Inside a prosthetic thumb's soft 1.45 mm cap sits this hard core, which gives the thumb its gripping shape. It mounts on a steel stem 6 mm wide and 4 mm high that ends 14 mm beyond the tip joint, centred 1.2 mm to the palm side, with a 2 mm cross hole at 11 mm. Index and middle fingertips, each 14.6 mm wide with centre lines about 16 mm apart, must both land on the thumb: the index finger's line about 13 mm to one side of the thumb's own, the middle finger's about 3 mm to the other. They arrive from ahead and from the palm side, about 33 mm from the joint, with up to 15 N; a push there can reach 50 N. The clinic may change the cap, and 300 cores are needed a year.

Two fingertips 16 mm apart can't both rest on a round tip, so the core broadens from about 12 mm near the joint to over 17 mm at the pad. It ends there in a flat, slanted 35° to face the fingers as they arrive. With the cap on, the pad is about 20 mm wide. It catches nearly all of the middle fingertip, but only about the inner 4 mm of the index fingertip, which bears on the pad's rounded edge. A 1.1 mm radius round the flat keeps its edge from cutting the cap.

A mould would need a sliding core for the stem's pocket, and few are made, so the part is printed in PA12 powder.

A pocket takes the stem with 0.15 mm all round, for epoxy to fill. A 2 mm cross pin locks it. The core is about 13 mm wide at that point, so a 10 mm pin ends below the surface and can't wear through the cap.

CAD program (FreeCAD, mm):

```python
"""Thumb tip core."""

import FreeCAD as App
import Part
from FreeCAD import Vector
from math import cos, radians, sin, sqrt

FORK_W = 6
PIN_D = 2
CRANK, CRANK_ANGLE = 5, 45  # places a pin of the steel fork that carries the stem, from the tip joint
EYE_R = 2.2
HEAD_R = 4.4
STEM_END, STEM_Y, STEM_H, STEM_PIN = 14, -1.2, 4, 11
CORNER_R = 1.6
TIP_H = 11.6
CAP_WALL, CAP_START, CAP_SLANT = 1.3, 5, 18
THUMB_TIP_H, THUMB_TIP_W, THUMB_SHAFT, THUMB_DROOP = 15, (13.6, 20), 30, 1
THUMB_PAD, THUMB_PAD_SLANT, THUMB_PAD_EDGE = (33, -3), 35, 2.4  # a flat that faces index and middle finger
TANG_PLAY = 0.3


def polar(r, angle):
    return Vector(r * cos(radians(angle)), r * sin(radians(angle)), 0)


def oval(x, y0, y1, z0, z1, n):
    """A section across x. n: 2 is an ellipse, 4 nearly square."""
    points = []
    for k in range(24):
        ray = polar(1, 15 * k - 60)
        size = (abs(ray.x) ** n + abs(ray.y) ** n) ** (1 / n)
        u, v = ray.x / size, ray.y / size
        points.append(Vector(x, (y0 + y1 + u * (y1 - y0)) / 2, (z0 + z1 + v * (z1 - z0)) / 2))
    curve = Part.BSplineCurve()
    curve.interpolate(Points=points, PeriodicFlag=True, Parameters=[float(k) for k in range(25)])
    return Part.Wire([curve.toShape()])


def body(rows):
    return Part.makeLoft([oval(*row) for row in rows], True, False, False, 8)


def half_space(origin, angle):
    """A large block that starts at origin and reaches out along angle."""
    block = Part.makeBox(80, 80, 80, Vector(0, -40, -40))
    return block.transformed(App.Placement(origin, App.Rotation(Vector(0, 0, 1), angle)).toMatrix())


FORK_PIN = polar(CRANK, -CRANK_ANGLE)


def stem_corner(centre, r, side):
    """Three points of the rounded corner from a circle to the stem's upper (side 1) or lower (side -1) edge."""
    rise = STEM_Y + side * (STEM_H / 2 + CORNER_R) - centre.y
    middle = centre + Vector(sqrt((r + CORNER_R) ** 2 - rise ** 2), rise, 0)
    start = middle + (centre - middle).normalize() * CORNER_R
    end = middle - Vector(0, side * CORNER_R, 0)
    halfway = middle + (start + end - middle * 2).normalize() * CORNER_R
    return start, halfway, end


def stem_outline():
    """The fork's stem, from its head and eye to its chamfered end."""
    upper = stem_corner(Vector(0, 0, 0), HEAD_R, 1)
    lower = stem_corner(FORK_PIN, EYE_R, -1)
    top, bottom, bevel = STEM_Y + STEM_H / 2, STEM_Y - STEM_H / 2, 0.6
    edge = Part.makePolygon([
        upper[2],
        Vector(STEM_END - bevel, top, 0),
        Vector(STEM_END, top - bevel, 0),
        Vector(STEM_END, bottom + bevel, 0),
        Vector(STEM_END - bevel, bottom, 0),
        lower[2],
    ])
    return Part.Face(Part.Wire([
        Part.Arc(*upper).toShape(),
        *edge.Edges,
        Part.Arc(lower[2], lower[1], lower[0]).toShape(),
        Part.LineSegment(lower[0], upper[0]).toShape(),
    ]))


def thumb_tip_form(inset=0):
    """The thumb's tip spreads to a flat, slanted pad."""
    rows = []
    for x in range(0, 43, 7):
        share = x / THUMB_SHAFT
        back = STEM_Y + TIP_H / 2 - THUMB_DROOP * share ** 2
        high = TIP_H + (THUMB_TIP_H - TIP_H) * share
        half = (THUMB_TIP_W[0] + (THUMB_TIP_W[1] - THUMB_TIP_W[0]) * share) / 2 - inset
        rows.append((x, back - high + inset, back - inset, -half, half, 3))
    pad = Vector(*THUMB_PAD, 0) - polar(inset, -THUMB_PAD_SLANT)
    form = body(rows).cut(half_space(pad, -THUMB_PAD_SLANT)).Solids[0]
    flats = [f for f in form.Faces if isinstance(f.Surface, Part.Plane)]
    pad_face = max(flats, key=lambda f: f.CenterOfMass.x)
    return form.makeFillet(THUMB_PAD_EDGE - inset, pad_face.Edges)


outside, stem = thumb_tip_form(CAP_WALL), stem_outline()
part = outside.common(half_space(Vector(CAP_START, 0, 0), CAP_SLANT))

tang_w = FORK_W + TANG_PLAY
pocket = stem.makeOffset2D(TANG_PLAY / 2).translated(Vector(0, 0, -tang_w / 2)).extrude(Vector(0, 0, tang_w))
part = part.cut(pocket)
part = part.cut(Part.makeCylinder(PIN_D / 2, 40, Vector(STEM_PIN, STEM_Y, -20)))

result = part
Part.show(result)
```
